A walking robot's ankle needs a centre piece that joins the lower leg to the foot and lets the foot pitch 35° up and 30° down and roll 15° each way. Measured from the point where the two axes cross, the leg's fork has thrust faces 14 mm to each side and carries an 18 mm pin across; the foot's bracket has thrust faces 18 mm ahead and behind and carries a 10 mm pin fore and aft, which passes through the first pin. Both pins run in bushes in those neighbours and must not turn in this piece. The bracket's floor lies 22 mm below the crossing, the fork's crown 38 mm above, the worst load is 8.5 kN, within 25° of vertical fore and aft, and 40 are needed a year.

Both axes have to meet in one point and pass 8.5 kN between two pins, so I make a plain block with two crossing bores, milled from 42CrMo4 and blackened.

It is 27.8 mm wide and 35.8 mm long, which leaves 0.1 mm at each thrust face. The height of 28 mm puts 5 mm of steel above and below the 18 mm bore. Seen along the roll axis, the block's corners are √(13.9² + 14²) = 19.7 mm from the centre, so they clear the floor at 22 mm as the foot rolls.

The fore-and-aft bore is reamed to 9.97 mm and holds a 10 mm dowel fast. Since that dowel passes through the larger pin, it locks both without a screw. It bears on 8.9 mm at each end: 8,500 / (2 × 8.9 × 10) = 48 MPa. One mouth of the 18 mm bore has a lead-in for the pin.

CAD program (FreeCAD, mm):

```python
"""Ankle cross. The origin is the point where the two axes cross; x points aft, y up, and z across, along the 18 mm pin."""

import FreeCAD as App
import Part
from FreeCAD import Vector

DOWEL_FIT = 0.03  # a dowel's hole is reamed so much under where it sits fast, and over where it slides
LEAD_IN = 0.5

CROSS_HALF = 13.9
CROSS_LONG = 18
CROSS_HIGH = 14
PITCH_PIN_D = 18
ROLL_PIN_D = 10

cross = Part.makeBox(
    2 * (CROSS_LONG - 0.1), 2 * CROSS_HIGH, 2 * CROSS_HALF,
    Vector(0.1 - CROSS_LONG, -CROSS_HIGH, -CROSS_HALF),
)
upright_edges = [e for e in cross.Edges if abs(e.CenterOfMass.z) < 0.01]
cross = cross.makeFillet(4, upright_edges)

pitch_bore = Part.makeCylinder(PITCH_PIN_D / 2, 2 * CROSS_HALF, Vector(0, 0, -CROSS_HALF))
lead_in = Part.makeCone(
    PITCH_PIN_D / 2 + LEAD_IN, PITCH_PIN_D / 2 - LEAD_IN, 2 * LEAD_IN,
    Vector(0, 0, CROSS_HALF), Vector(0, 0, -1),
)
roll_bore = Part.makeCylinder(
    (ROLL_PIN_D - DOWEL_FIT) / 2, 2 * CROSS_LONG,
    Vector(-CROSS_LONG, 0, 0), Vector(1, 0, 0),
)
cross = cross.cut(pitch_bore).cut(lead_in).cut(roll_bore)

result = cross
Part.show(result)
```
